Two identical jaws, facing each other, take a plastic sprue up to 10 mm thick out of a mould. From the gripper's centre plane and the height of the pivots, each turns on a fixed 5 mm pin 10 mm out, between cheeks 14.5 mm apart that reach 7 mm down, and is driven through a 3 mm pin 22 mm out and 20 mm up by two links with 4.6 mm between them. The links close a jaw with 4.2 N m when shut and about 1.9 N m on a 10 mm sprue, and the sprue can jerk downward with 183 N, shared by both jaws; friction on plastic is about 0.2. Hot, oily work; 1,200 pieces a year.

Friction can't hold this load: 1.9 N m at a pad some 27 mm below the pivot is about 70 N, worth 28 N of grip from the pair. So each jaw ends in a claw that reaches 3.5 mm past the pad's face and closes under the sprue.

The claw takes just under half of the 22 mm width, and the other half is cut away. Turned round, the same part lets the two claws pass, so one program makes both. A claw carries 92 N, at most 13.5 mm inside the pivot. Straight down, that tries to open the jaw with 1.2 N m, less than the links hold.

A round 10 mm sprue breaks this. It rests on the claws' tips, 2.3 mm either side of its middle, and also wedges each one outward with 47 N, 35 mm below the pivot. With the 92 N, now 7.7 mm inside the pivot, that makes 2.4 N m against the links' 1.9 N m, and only friction on oily plastic is left to keep the jaws from opening. Before the jaw is made, its claw must reach 5.5 mm past the pad (CLAW_REACH) instead of 3.5 mm: the sprue then lies on the claw's flat, and opens the jaw with 1.4 N m.

The jaw is milled from C45 and nickel plated. It narrows upward: 14 mm between the cheeks, then 4.4 mm between the links. Four V-grooves 0.7 mm deep help the pads bite. The pivot hole runs free, and the link pin is pressed in.

CAD program (build123d, mm):

```python
"""Jaw. The jaw on the +Y side, closed."""

from build123d import *

PX = (1, 0, 0)
PY = (0, 1, 0)
BOTH = (-1, 1)
PIVOT_Y = 10
PIVOT_D = 5
TAIL = (22, 20)
LINK_PIN = 3
TAIL_T = 4.4
JAW_HUB_T = 14
JAW_PAD_W = 22
JAW_TIP = -36
JAW_PAD = -20
JAW_HUB_Z, JAW_TAIL_Z = -11, 9  # where the jaw steps down to its hub, and to its tail
CLAW_REACH, CLAW_H, CLAW_PLAY = 3.5, 3, 0.3  # each jaw's claw, half its width, passes the other's and closes under the sprue
SERRATIONS = [JAW_PAD - 1.5 - 2.3 * k for k in range(4)]


def at(way, x=0, y=0, z=0, turn=0):
    """A place whose z axis points along way, out of the face that it lies on."""
    return Plane((x, y, z), PY if abs(way[0]) == 1 else PX, way).location * Rot(0, 0, turn)


def half_section(points):
    """The (radius, z) outline of a turned piece, ready to revolve about Z."""
    return Plane.XZ * Face(Wire.make_polygon(points))


def rounded(*corners):
    """A face through (u, v) or (u, v, radius) corners, counter-clockwise."""
    face = Face(Wire.make_polygon([c[:2] for c in corners]))
    for u, v, *radius in corners:
        if radius:
            face = face.fillet_2d(radius[0], [face.vertices().sort_by_distance((u, v, 0))[0]])
    return face


class Bore(BasePartObject):
    """A hole of (radius, depth) corners, sunk along -z of each current location."""

    _applies_to = [BuildPart._tag]

    def __init__(self, *corners):
        outline = [(0, -corners[0][1]), *[(r, -depth) for r, depth in corners]]
        if outline[-1][0]:
            outline.append((0, outline[-1][1]))
        super().__init__(Solid.revolve(half_section(outline), 360, Axis.Z), mode=Mode.SUBTRACT)


class Block(BasePartObject):
    """A box between two values on each axis."""

    _applies_to = [BuildPart._tag]

    def __init__(self, x, y, z, mode=Mode.ADD):
        spans = [sorted(span) for span in (x, y, z)]
        super().__init__(Solid.make_box(*(b - a for a, b in spans), Plane([a for a, _ in spans])), mode=mode)


def span(size, middle=0):
    return middle - size / 2, middle + size / 2


def plain(d, depth):
    Bore((d / 2, 0), (d / 2, depth))


def slab(plane, face, start, end, mode=Mode.ADD):
    """Extrudes a face drawn on a principal plane from start to end along that plane's normal."""
    extrude(plane.offset(start) * face, end - start, dir=plane.z_dir, mode=mode)


y, z = TAIL
claw = [(0, JAW_TIP + CLAW_H), (-CLAW_REACH, JAW_TIP + CLAW_H), (-CLAW_REACH, JAW_TIP, 2)]
outline = rounded(*claw, (5.5, JAW_TIP, 2), (16, -4, 10), (17.5, 5, 8), (y + 6.5, z + 1.5, 3.5), (y - 1.5, z + 6, 3.5), (3.5, 2, 5), (4, JAW_PAD + 6, 6), (0, JAW_PAD))
with BuildPart() as jaw:
    slab(Plane.YZ, outline, *span(JAW_PAD_W))
    for s in BOTH:
        Block((s * JAW_HUB_T / 2, s * JAW_PAD_W), (-1, 40), (JAW_HUB_Z, 40), Mode.SUBTRACT)
        Block((s * TAIL_T / 2, s * JAW_PAD_W), (-1, 40), (JAW_TAIL_Z, 40), Mode.SUBTRACT)
    Block((-CLAW_PLAY, JAW_PAD_W), span(JAW_PAD_W), (JAW_TIP, JAW_TIP + CLAW_H + CLAW_PLAY), Mode.SUBTRACT)
    for d, place in ((PIVOT_D + 0.03, (PIVOT_Y, 0)), (LINK_PIN - 0.02, TAIL)):
        with Locations(at(PX, JAW_PAD_W / 2, *place)):
            plain(d, JAW_PAD_W)
    for z in SERRATIONS:
        slab(Plane.YZ, rounded((0, z - 0.7), (0.7, z), (0, z + 0.7)), *span(JAW_PAD_W), Mode.SUBTRACT)

result = jaw.part
```
